- In a roughness tester's drive, this part clamps a leaf spring under the slide's arm and carries the lower of two pads that keep the slide from rolling.
- Datum: the arm's front edge, x = 0; the middle between its screws, y = 0; the leaf's underside, z = 0; in mm.
- Arm: M1.6 threads at x 6, y ±1.8.
- Leaf: 0.2 thick, clamped from x 4 to 8. Ahead of x 4 its waist, 4.6 wide, must bend freely.
- Fork on the pick-up: two prongs between y 2.6 and 4.5 on either side, reaching back to x 1.4, 0.2 above z = 0. They need a stop below them against twisting.
- PTFE pad: 4 × 3.8 × 0.5, bonded on top, centred at x 2, y 7.3, under a fixed shaft. It is pressed down with 2 N, and 3.5 N when the motor stalls.
- Room: 0.5 ahead of the arm, y up to 10, 4 below.
- 3,000 a year.

One flat plate can clamp the leaf, stop the fork and carry the pad, because all three need a face at the same height. I laser-cut it from 1 mm stainless sheet and tumble it, since a burr would notch the leaf at its clamped edge.

It measures 8 × 13.7 mm. A slot 5.2 mm wide runs in 4 mm from the front. Its end is the edge over which the leaf bends, and its sides clear the waist by 0.3 mm each. The material left on both sides of the slot lies under the fork's prongs and catches them after 0.2 mm.

On one side the plate reaches out to 9.2 mm, the outer edge of the pad. It must be stiff there, because the other pad is the sprung one. Taken as a strip 4 mm wide from the nearer screw, it gives way by 3.5 × 6.8³ / (3 × 193,000 × 0.33) = 0.006 mm at stall.

Two 1.8 mm holes take the M1.6 screws, with some freedom to line up the leaf before they are tightened.

The part in CadQuery (millimetres):

```python
"""Support plate. The arm's front edge is at x = 71.5 here, and the leaf lies on the top face, z = 1; y is as in the brief."""

import cadquery as cq

SIDES = (-1, 1)


def about(middle, size):
    return middle - size / 2, middle + size / 2


def mid(span):
    return (span[0] + span[1]) / 2


SHAFT_Y = 7.3
SUPPORT_T = 1
LEAF_X = (69, 75.5)
LEAF_W = 4.6
SIDE_ARM_X = (71.5, 79.5)
PAIR_Y = 1.8  # screws that stand side by side
SUPPORT_SCREW_X = 77.5
PAD_Y = about(SHAFT_Y, 3.8)
SMALL_CLEAR = 1.8
FORK_W = 9
FORK_GAP = LEAF_W + 0.6


def flat_plate(x, y, t, r, holes=(), d=SMALL_CLEAR):
    """A flat piece on z = 0 with round corners and holes."""
    plate = (
        cq.Workplane("XY")
        .center(mid(x), mid(y))
        .rect(x[1] - x[0], y[1] - y[0])
        .extrude(t)
        .edges("|Z")
        .fillet(r)
    )
    if holes:
        plate = plate.faces(">Z").workplane(origin=(0, 0, 0)).pushPoints(holes).hole(d)
    return plate


def pair(x):
    return [(x, side * PAIR_Y) for side in SIDES]


x = SIDE_ARM_X
y = (-FORK_W / 2, PAD_Y[1])
t = SUPPORT_T
screw_x = SUPPORT_SCREW_X

plate = flat_plate(x, y, t, 0.5, pair(screw_x))
plate = plate.cut(flat_plate(LEAF_X, about(0, FORK_GAP), t, 0.3))

result = plate
```
